The far end of a robot's lift shaft needs a support on the frame. Measure from the shaft's axis: y rearward, z up, in mm.

- Frame rail: a flat upright face from z -35.5 to 15.3, with two 5.2 through holes at y ±31.75, z -26.5. The shaft stands square to it.
- The robot's floor lies at z -35.5, and an upright tube begins at y -44.45.
- Bearing: 28.575 outside, body 6.35 long, flange 31.1 × 1.6 on the side away from the rail. The inner ring turns and is 7.95 long, flush with the flange's outer face and with the body's end; it mustn't touch the rail.
- Load: a chain pulls the shaft upward with up to 490 N.
- Indoor use, with carpet dust.

Quantity: one a year.

A bearing seat over two bolts calls for a plate. I mill it from 6061-T6 and anodise it with the seat masked, since the layer would tighten the press fit; at one piece a year a casting makes no sense.

Thickness follows from the bearing. Its body is 6.35 mm long, so an 8 mm plate leaves the turning ring 1.65 mm short of the rail. The seat is bored 0.02 mm under the bearing's size for a press fit, with a 0.5 mm lead-in on both faces. Pressure in it is low: 490 N / (28.6 × 6.35 mm) = 2.7 MPa.

The two 5.2 mm holes match the rail and share the pull, 245 N each. The foot is 81 mm wide and ends 2 mm above the floor and 4 mm from the upright. From there the sides slope in to a rounded crown, with at least 6.2 mm of metal round the seat.

CAD program (build123d, mm):

```python
"""Shaft plate. x runs rearward and y up (the brief's y and z), with the shaft's axis at (-82.55, 63.5); z = 0 lies on the rail."""

from build123d import *

Z = Vector(0, 0, 1)
PITCH = 12.7
NARROW = 25.4
HOLE = 5.2
HEX_OD = 28.575
PRESS = 0.02
SEAT = HEX_OD - PRESS
LEAD_IN = 0.5
LIFT_Y = -152.4
REAR = LIFT_Y + NARROW
CROSSBAR_GAP = 31.75
CHAIN_Y = REAR + CROSSBAR_GAP + PITCH
OUTPUT = (CHAIN_Y, 63.5)
GEARBOX_T = 8
GEARBOX_POSTS, GEARBOX_BOLT = [(0, 103), (-50.8, 37), (25.4, 53.4)], (-114.3, 37)


def outline(corners, radius=0):
    """A polygon with round corners; a third number is that corner's own radius."""
    if sum(a[0] * b[1] - a[1] * b[0] for a, b in zip(corners, corners[1:] + corners[:1])) < 0:
        corners = corners[::-1]
    with BuildSketch(mode=Mode.PRIVATE) as shape:
        Polygon(*[c[:2] for c in corners], align=None)
        for u, v, *own in corners:
            if r := own[0] if own else radius:
                fillet(shape.vertices().sort_by_distance((u, v, 0))[0], r)
    return shape.sketch


def plate(shape, thickness, holes=(), windows=(), seats=()):
    """A flat piece on z = 0. holes and seats: (diameter, spots); a seat has a lead-in on both faces."""
    with BuildPart() as part:
        extrude(shape, thickness, dir=Z)
        for window in windows:
            extrude(window, thickness, dir=Z, mode=Mode.SUBTRACT)
        for d, spots in (*holes, *seats):
            with Locations(*spots):
                Hole(d / 2)
        for d, _ in seats:
            chamfer(rims(part, d).filter_by(lambda e: e.is_closed), LEAD_IN)
    return part.part


def rims(part, *diameters):
    return part.edges().filter_by(GeomType.CIRCLE).filter_by(lambda e: any(abs(2 * e.radius - d) < 0.005 for d in diameters))


corners = [(-123, 30), (-42, 30), (-42, 46), (-68, 84, 14), (-97, 84, 14), (-123, 46)]

result = plate(outline(corners, 6), GEARBOX_T, [(HOLE, [GEARBOX_POSTS[1], GEARBOX_BOLT])], seats=[(SEAT, [OUTPUT])])
```
